Each tooth of a servo motor's stator carries a coil on a two-part bobbin. Wanted is the half at the shaft end. Datum: z = 0 at the steel's end face, x outward from the motor's axis along the tooth.

- Tooth: 3.8 mm wide, 15 mm long, free from the shoe at x = 14.4 to the yoke at x = 23.6.
- The other half comes from the far end and meets this one at mid-length. A 0.1 mm film already lines tooth, shoe and yoke, and covers that joint.
- Neighbouring teeth stand at 30°, with the same coil and bobbin.
- Coil: 140 turns of 0.28 mm wire, wound under tension, on a 200 V supply. It needs about 14 mm² on each side of the tooth.
- Everything is potted in epoxy afterwards. Above the end face there is 5 mm of height.
- Winding temperature: about 105 °C.
- 240,000 a year.

The bobbin must hold wire under tension in thin walls and stand 105 °C, so it is moulded in flame-retardant PBT with 30% glass.

A 1 mm cap covers the steel's end, and a 0.9 mm liner runs down each side of the tooth. The cap's long edges are rounded so that the wire isn't bent over a corner. The legs are 6.8 mm long. Legs of 7.45 mm would leave only 0.1 mm between the two halves. That is too little: the stack is 30 sheets of 0.5 mm, and sheet only 1% thin makes it 0.15 mm short, so that the legs would meet and hold a cap off the steel. Sheet may be as much as 8% thin, which makes the stack 13.8 mm long; legs of 6.8 mm on both halves still leave 0.2 mm there, and 1.4 mm in a stack of the full 15 mm. The other half's designer is asked for the same legs. The film is 15 mm long and would stand out under the caps of so short a stack, so its designer is asked to cut it to 13.5 mm; it still covers the wider gap, and the legs cover the steel beyond its ends.

Two cheeks keep the turns in place. The slot widens outward, and so does the coil: about 1 mm deep at the shoe and 2.9 mm at the yoke. The cheeks follow it, 3 mm high inside and 4.4 mm outside, and both stay under the 5 mm limit. Their sides stop about 0.25 mm short of the line halfway to the next tooth.

The mould parts at the steel's end face, with 0.5° of draft on cheeks and legs.

CAD program (build123d, mm):

```python
"""Front insulator. Half a bobbin: a cap on the stack's end at z = 0, and a liner down each side of the tooth, inside the film."""

import math
from build123d import *

TEETH, SHEETS, SHEET_T = 12, 30, 0.5
STACK_L = SHEETS * SHEET_T
LEG_L = 0.92 * STACK_L / 2 - 0.1  # the sheet may be 8% thin, and the two halves still don't meet
TOOTH_W = 3.8
SHOE_X = 14.4
YOKE_X = 23.6
HALF_TOOTH = 180 / TEETH
LINER_T, CAP_T, PLASTIC_DRAFT = 0.9, 1, 0.5
SLOT_FILM_T = 0.1
INNER_CHEEK_H, OUTER_CHEEK_H, SLOT_GAP = 3, 4.4, 0.25
ON_BASE = (Align.CENTER, Align.CENTER, Align.MIN)


def lean(height, angle):
    return height * math.tan(math.radians(angle))


def drafted(outline, z_from, z_to, angle):
    """An outline that lies at z_from, drawn to z_to with its sides leaning in."""
    with BuildPart() as prism:
        way = math.copysign(1, z_to - z_from)
        extrude(outline.moved(Location((0, 0, z_from))), amount=abs(z_to - z_from), dir=(0, 0, way))
        draft(prism.faces().sort_by(Axis.Z)[1:-1], Plane((0, 0, z_from), z_dir=(0, 0, way)), angle)
    return prism.part


def oblong(length, width, radius=0, x=0, y=0):
    with BuildSketch() as sketch:
        with Locations((x, y)):
            RectangleRounded(length, width, radius) if radius else Rectangle(length, width)
    return sketch.sketch


def half_slot(x):
    """How far from a tooth's middle line its winding may reach at x."""
    return lean(x, HALF_TOOTH) - SLOT_GAP


LINING = SLOT_FILM_T + LINER_T
CHEEK_X, COIL_FROM, COIL_TO, COIL_BORE_W = SHOE_X + SLOT_FILM_T, SHOE_X + LINING, YOKE_X - LINING, TOOTH_W + 2 * LINING


def cheek_outline(x):
    """A cheek of the bobbin, from x outward."""
    return oblong(LINER_T, 2 * half_slot(x), x=x + LINER_T / 2)


inner, outer, flank, yoke = half_slot(CHEEK_X), half_slot(COIL_TO), TOOTH_W / 2 + SLOT_FILM_T, COIL_TO + LINER_T
with BuildSketch() as liner:
    Polygon((CHEEK_X, flank), (yoke, flank), (yoke, outer), (COIL_TO, outer), (COIL_TO, COIL_BORE_W / 2), (COIL_FROM, COIL_BORE_W / 2), (COIL_FROM, inner), (CHEEK_X, inner), align=None)
with BuildPart() as insulator:
    with Locations(((SHOE_X + YOKE_X) / 2, 0)):
        Box(COIL_TO - COIL_FROM + LINER_T, COIL_BORE_W, CAP_T, align=ON_BASE)
    fillet(insulator.edges().filter_by(Axis.X).group_by(Axis.Z)[-1], LINER_T)
    add(drafted(cheek_outline(CHEEK_X), 0, INNER_CHEEK_H, PLASTIC_DRAFT))
    add(drafted(cheek_outline(COIL_TO), 0, OUTER_CHEEK_H, PLASTIC_DRAFT))
    leg = drafted(liner.sketch, 0, -LEG_L, PLASTIC_DRAFT)
    add([leg, leg.mirror(Plane.XZ)])

result = insulator.part
```
